- Work surface round a wet bench's baths, hosed down; spills must run through to a tray.
- Datum: machine's middle, tank line. Room: 1,651 mm wide, from 250 mm in front to 392 mm behind.
- Lies on 38 mm rails at 229 mm in front, and 229 and 400 mm behind.
- Four tanks at x = −575, −295, −15, 265: bodies 259 mm wide, from 194 mm in front to 152 behind, with a pipe clamp to 208 behind. Their flanges, 276 × 496 mm, cover the edges.
- Dryer at x = 615, its gutter 410 mm square.
- Behind each station a 38 mm cylinder needs room from 250 to 340 mm.
- M6 screws into the rails: 100 mm either side of each tank in front; 237 behind, 106 and 124 either side of each tank, and x = 515 and 715.
- Grommets 325 behind: 22 mm at x = 795, 12 mm at −795, 555, 675, 765.
- Stripper, alcohol. 12 a year.

One flat sheet of 1.9 mm 316L, laser-cut, resists both solvents and has no seams to trap them. Nothing is folded, because the rails carry it, with a bearer at the left end, and the walls close its edges.

The tank openings are 263 × 407 mm, about 2 mm clear of the bodies at each side, so a tank drops in with its pipe clamp attached. That leaves strips of 17 mm between tanks, which the flanges cover but for 4 mm in the middle. Round the dryer the opening runs out through the right edge: with 2 mm clearance, only a 3 mm strip would remain there.

Spills leave through 63 slots along the back and 16 at the left end, all 6.5 mm wide. Five slots of 96 × 42 mm pass the cylinders. The 26 screw holes are 6.6 mm, and five small holes take hoses and leads.

The left end needs a bearer. It spans 420 mm between the rails, and beside its slots only 49 mm of the width is left. On the rails alone, a hand leaning there with 200 N would stress it to over 300 MPa, even with both ends held fast, and 316L yields at about 200. The frame's designer is therefore asked for a 25 mm square tube with 2 mm walls, welded at x = −772 between the rails 229 mm in front and behind, its top flush with theirs. It must be in before the deck is fitted. It crosses under the middle of the slots and leaves 22 mm of each open at either side.

Loose on the tube, the sheet would tip under a hand beside the tank, so a 10 mm weld in each slot holds it down. From the tube to the tank's opening it overhangs 53 mm. A palm 80 mm wide, pressing there with the same 200 N, stresses the strips between the slots to about 150 MPa.

CAD program (build123d, mm):

```python
"""Deck."""

from build123d import *

SKIN = 1.52
TANK_T = 1.9
TUBE = 38
GAP = 2  # round doors and between panels
FIT = 0.2  # round what is welded into an opening
CLEAR = {3: 3.4, 4: 4.5, 5: 5.5, 6: 6.6, 10: 11}
WIDTH = 1730
HALF = WIDTH / 2
INNER = WIDTH / 2 - TUBE
SPAN = 2 * INNER
ROLL_BOX_Y = 80
WALL_Y = 720
DECK_GROMMET_X, DECK_GROMMET_Y = 795, 655
TANK_Y = 330
TANK_PITCH = 280
DRYER_X = 615
TANK_X = tuple(-575 + k * TANK_PITCH for k in range(4))  # ultrasonic, megasonic, alcohol 1, alcohol 2
STATIONS = (*TANK_X, DRYER_X)
DECK_RAIL = 229  # from the tanks' middle
TANK_W = 255
TANK_L = 300
WEIR_BOX = 42
TANK_FRONT = -TANK_L / 2 - WEIR_BOX - TANK_T
FLANGE_SCREW_X = 100
SPRAY_Y = 192
LAUNDER = 410
GAS_HOSE_X = 60
LID_BLOCK_X = 115
LID_SCREW_Y = 237
LID_SCREW_PITCH = 18
CYLINDER_Y = 272
CYLINDER_CAP = 38
GROMMET_D = 22
CLAMP_D = 32
LEAD_HOLE = 12
PROBE_GROMMET_X = 765
CUT = Mode.SUBTRACT
SIDES = (-1, 1)


def ends(size):
    """A span as its two ends; a plain number is a length about zero."""
    return sorted(size) if isinstance(size, tuple) else (-size / 2, size / 2)


def row(pitch, count, middle=0):
    return [middle + pitch * (k - (count - 1) / 2) for k in range(count)]


def grid(across, up, nx=2, ny=2, at=(0, 0)):
    return [(x, y) for x in row(across, nx, at[0]) for y in row(up, ny, at[1])]


def block(x, y, z, r=0, mode=Mode.ADD):
    """A rectangle with corners of radius r, extruded along z."""
    (x0, x1), (y0, y1), (z0, z1) = ends(x), ends(y), ends(z)
    with BuildSketch(Plane.XY.offset(z0)) as outline:
        with Locations(((x0 + x1) / 2, (y0 + y1) / 2)):
            RectangleRounded(x1 - x0, y1 - y0, r) if r else Rectangle(x1 - x0, y1 - y0)
    extrude(outline.sketch, z1 - z0, mode=mode)


def rounds(d, span, at=((0, 0),), plane=Plane.XY, mode=Mode.ADD):
    """Circles on a plane, extruded over a span of its normal."""
    low, high = ends(span)
    with BuildSketch(plane.offset(low)) as circles:
        with Locations(*at):
            Circle(d / 2)
    extrude(circles.sketch, high - low, mode=mode)


def holes(d, span, at=((0, 0),), plane=Plane.XY):
    rounds(d, span, at, plane, CUT)


def slots(size, span, at, turn=0, plane=Plane.XY):
    low, high = ends(span)
    with BuildSketch(plane.offset(low)) as outline:
        with Locations(*at):
            SlotOverall(*size, rotation=turn)
    extrude(outline.sketch, high - low, mode=CUT)


def seen_from(origin, places):
    return [(x - origin[0], y - origin[1]) for x, y in places]


FLANGE_SCREWS = [(x + s * FLANGE_SCREW_X, TANK_Y - DECK_RAIL) for x in TANK_X for s in SIDES]
LID_SCREWS = [(x, LID_SCREW_Y) for s in SIDES for x in row(LID_SCREW_PITCH, 2, s * LID_BLOCK_X)]
DRYER_SCREWS = grid(2 * FLANGE_SCREW_X, 0, 2, 1, (0, LID_SCREW_Y))
BLOCK_SCREWS = [(x + u, TANK_Y + v) for x in STATIONS for u, v in (DRYER_SCREWS if x == DRYER_X else LID_SCREWS)]
DECK_GROMMETS = [(x, DECK_GROMMET_Y) for x in (*row(2 * DECK_GROMMET_X, 2), *row(2 * GAS_HOSE_X, 2, DRYER_X))]  # guns, dryer lid

first, w = ROLL_BOX_Y + GAP - TANK_Y, SPAN - 2 * SKIN - 2 * FIT
with BuildPart() as part:
    block(w, (first, WALL_Y + SKIN - TANK_Y), (0, TANK_T))
    for x in TANK_X:
        block((x - TANK_W / 2 - 4, x + TANK_W / 2 + 4), (TANK_FRONT - 3, SPRAY_Y + CLAMP_D / 2 + GAP), (0, TANK_T), 2, CUT)
    block((DRYER_X - LAUNDER / 2 - 2, HALF), 2 * DECK_RAIL - TUBE, (0, TANK_T), 2, CUT)
    slots((96, CYLINDER_CAP + 4), (0, TANK_T), [(x, CYLINDER_Y + 22) for x in STATIONS], 90)
    slots((30, 6.5), (0, TANK_T), grid(25, 0, 63, 1, (0, WALL_Y - TANK_Y - 27)), 90)  # spills drain to the tub
    slots((70, 6.5), (0, TANK_T), grid(0, 25, 1, 16, (55 - INNER, 0)))  # welded through their middle to the frame's bearer
    holes(CLEAR[6], (0, TANK_T), seen_from((0, TANK_Y), FLANGE_SCREWS + BLOCK_SCREWS))
    for x, y in DECK_GROMMETS:
        holes(GROMMET_D if x == DECK_GROMMET_X else LEAD_HOLE, (0, TANK_T), [(x, y - TANK_Y)])
    holes(LEAD_HOLE, (0, TANK_T), [(PROBE_GROMMET_X, DECK_GROMMET_Y - TANK_Y)])

result = part.part
```
